Side housing for the stop switch of a robot collision sensor, changed as a unit in the field. Datum: centre of its seat on the sensor's flat; x toward the tool, y toward the cable, z outward.
- The flat is 17.7 mm wide in y and 26.8 mm in x. M3 threads at (9.8, 4) and (−9.8, −4), 4.8 mm usable; 3 mm dowel holes, 4 mm deep, at (9.8, −4) and (−9.8, 4).
- A round switch carrier, 8.94 mm across, lies on the z axis from 3.1 to 18.5 mm and slides 0.3 mm either way. Behind it: a 3 mm spring at x = 2.6, seated at z = 23.2, and an M2.5 × 5 cap screw at x = −2.3, head seated at z = 20.4, turned from outside.
- An M8 plug with a 6.05 mm knurled shank, 5 mm long, points along y. Its two leads are soldered to the switch at z = 12 to 14.
- Oil mist outside; at most 30 mm high.
- 1,000 a year.

Most of this block is holes from four sides, and 1,000 a year doesn't pay for a die. It is milled from 6061-T6 bar in four set-ups and anodised.

The root is 17.6 mm wide to suit the flat. From 6 mm up, the block widens to y = 14 mm on the cable side, which gives the plug its depth. The total height is 25 mm.

A 9 mm bore, 18.8 mm deep, guides the carrier with 0.06 mm of play and stops it after 0.33 mm outward. The spring's pocket and the screw's stepped hole lie behind it.

The leads must be soldered after the carrier is in. So a straight 5.7 mm passage runs from the plug past the switch tags, and an 8 mm hatch opens opposite. Hatch and screw hole have shallow seats for flush rubber plugs. The M8 plug's knurl would let oil mist in along its flutes, so its shank is pressed in with sealant.

A face groove 1.4 mm deep squeezes a 1.78 mm O-ring by 21 %. Open slots put the M3 × 20 heads at 16 mm, so the screws enter 4 mm.

CAD program (FreeCAD, mm):

```python
"""Switch block."""

from math import radians, tan
import FreeCAD as App
import Part
from FreeCAD import Vector

EDGE = 0.3
PRESS = 0.02
POINT = 140  # drill points
BLOCK_L, BLOCK_H, BLOCK_W, BLOCK_STEP, BLOCK_SIDE = 25, 26, 17.6, 6, 14
BLOCK_END_R, BLOCK_SIDE_R = 5, 3
BLOCK_HOLE_X, BLOCK_HOLE_Y = 9.8, 4
BLOCK_SCREWS = [(k * BLOCK_HOLE_X, k * BLOCK_HOLE_Y) for k in (1, -1)]
BLOCK_PINS = [(x, -y) for x, y in BLOCK_SCREWS]
BLOCK_CLEAR_D, SLOT_W, SLOT_FLOOR = 3.4, 6.4, 16
PIN_D = 3
PIN_IN = 5
BLOCK_GLAND_D, BLOCK_GLAND_W, BLOCK_GLAND_DEPTH = 16, 2.3, 1.4
WELL_D, WELL_DEPTH = 9, 18.8  # the carrier's bore
ADJUST_X = -2.3
ADJUST_CLEAR_D = 2.7
ADJUST_WELL_D = 4.8
ADJUST_Z = 20.4  # the adjusting screw's head bears here and draws the carrier outward; unscrewing it shortens the travel
NEST_X, NEST_D, NEST_Z = 2.6, 3.3, 23.2  # pocket of the carrier's spring
HATCH_X, HATCH_Z, HATCH_D = -2.4, 12.9, 8  # the plug's leads are soldered to the switch through this hole in the plain side
PLUG_X, PLUG_Z, PLUG_HOLE_D, PLUG_SEAT, WIRE_WAY_D, WIRE_WAY = -5.4, 11.7, 6, 6, 5.7, 15.5
BUNG_RIM = 0.6
BUNG_HEAD_H = 0.7
BUNG_PLAY = 0.2
STOPPER_SEAT_D, HATCH_SEAT_D = (hole + 2 * BUNG_RIM + BUNG_PLAY for hole in (ADJUST_WELL_D, HATCH_D))
X, Y, Z = Vector(1, 0, 0), Vector(0, 1, 0), Vector(0, 0, 1)


def point_length(d):
    return d / 2 / tan(radians(POINT / 2))


def drilled(d, depth, lead):
    """What a drill, and a chamfer mill after it, take out above z = 0."""
    hole = Part.makeCylinder(d / 2, depth)
    point = Part.makeCone(d / 2, 0, point_length(d), Vector(0, 0, depth))
    mouth = Part.makeCone(d / 2 + lead, d / 2, lead)
    return hole.fuse(point).fuse(mouth).removeSplitter()


PLUG = Vector(PLUG_X, BLOCK_SIDE, PLUG_Z)
HATCH = Vector(HATCH_X, -BLOCK_W / 2, HATCH_Z)

block = Part.makeBox(BLOCK_H, BLOCK_W / 2 + BLOCK_SIDE, BLOCK_L, Vector(-BLOCK_H / 2, -BLOCK_W / 2, 0))
corners = [
    e for e in block.Edges
    if abs(e.CenterOfMass.z - BLOCK_L) < 1e-4 and abs(abs(e.CenterOfMass.x) - BLOCK_H / 2) < 1e-4
]
block = block.makeFillet(BLOCK_END_R, corners)
rim = [e for e in block.Edges if abs(e.CenterOfMass.y - BLOCK_SIDE) < 1e-4 and e.CenterOfMass.z > 1]
block = block.makeFillet(BLOCK_SIDE_R, rim)
block = block.cut(Part.makeBox(BLOCK_H, BLOCK_SIDE, BLOCK_STEP, Vector(-BLOCK_H / 2, BLOCK_W / 2, 0)))

# Screw holes, with open seats for the heads
x, y = BLOCK_SCREWS[0]
r = SLOT_W / 2
start, end = Vector(x, y + r, SLOT_FLOOR), Vector(x, y - r, SLOT_FLOOR)
outer = BLOCK_HOLE_X * X
slot = Part.Face(Part.Wire([
    Part.Arc(start, Vector(x - r, y, SLOT_FLOOR), end).toShape(),
    Part.makeLine(end, end + outer),
    Part.makeLine(end + outer, start + outer),
    Part.makeLine(start + outer, start),
])).extrude(Vector(0, 0, BLOCK_L))
for angle in (0, 180):
    block = block.cut(slot.rotated(Vector(0, 0, 0), Z, angle))
for x, y in BLOCK_SCREWS:
    block = block.cut(Part.makeCylinder(BLOCK_CLEAR_D / 2, SLOT_FLOOR, Vector(x, y, 0)))

# Face toward the body: seal groove, dowel holes and the carrier's bore
gland = Part.makeCylinder(BLOCK_GLAND_D / 2, BLOCK_GLAND_DEPTH)
gland = gland.cut(Part.makeCylinder(BLOCK_GLAND_D / 2 - BLOCK_GLAND_W, BLOCK_GLAND_DEPTH))
block = block.cut(gland)
for x, y in BLOCK_PINS:
    block = block.cut(drilled(PIN_D - PRESS, PIN_IN + 1, lead=EDGE).translated(Vector(x, y, 0)))
block = block.cut(Part.makeCylinder(WELL_D / 2, WELL_DEPTH))
block = block.cut(Part.makeCone(WELL_D / 2 + EDGE, WELL_D / 2, EDGE))
block = block.cut(Part.makeCylinder(NEST_D / 2, NEST_Z, Vector(NEST_X, 0, 0)))

# Outer end: seats of the adjusting screw and its stopper
adjust = Vector(ADJUST_X, 0, BLOCK_L)
block = block.cut(Part.makeCylinder(ADJUST_CLEAR_D / 2, BLOCK_L - WELL_DEPTH, adjust, -Z))
block = block.cut(Part.makeCylinder(ADJUST_WELL_D / 2, BLOCK_L - ADJUST_Z, adjust, -Z))
block = block.cut(Part.makeCylinder(STOPPER_SEAT_D / 2, BUNG_HEAD_H, adjust, -Z))

# Plug's seat, and a straight way for its leads to the hatch
block = block.cut(Part.makeCylinder(PLUG_HOLE_D / 2, PLUG_SEAT, PLUG, -Y))
block = block.cut(Part.makeCone(PLUG_HOLE_D / 2 + EDGE, PLUG_HOLE_D / 2, EDGE, PLUG, -Y))
block = block.cut(Part.makeCylinder(WIRE_WAY_D / 2, WIRE_WAY, PLUG, -Y))
block = block.cut(Part.makeCylinder(HATCH_D / 2, BLOCK_W / 2, HATCH, Y))
block = block.cut(Part.makeCylinder(HATCH_SEAT_D / 2, BUNG_HEAD_H, HATCH, Y))

result = block.removeSplitter()
Part.show(result)
```
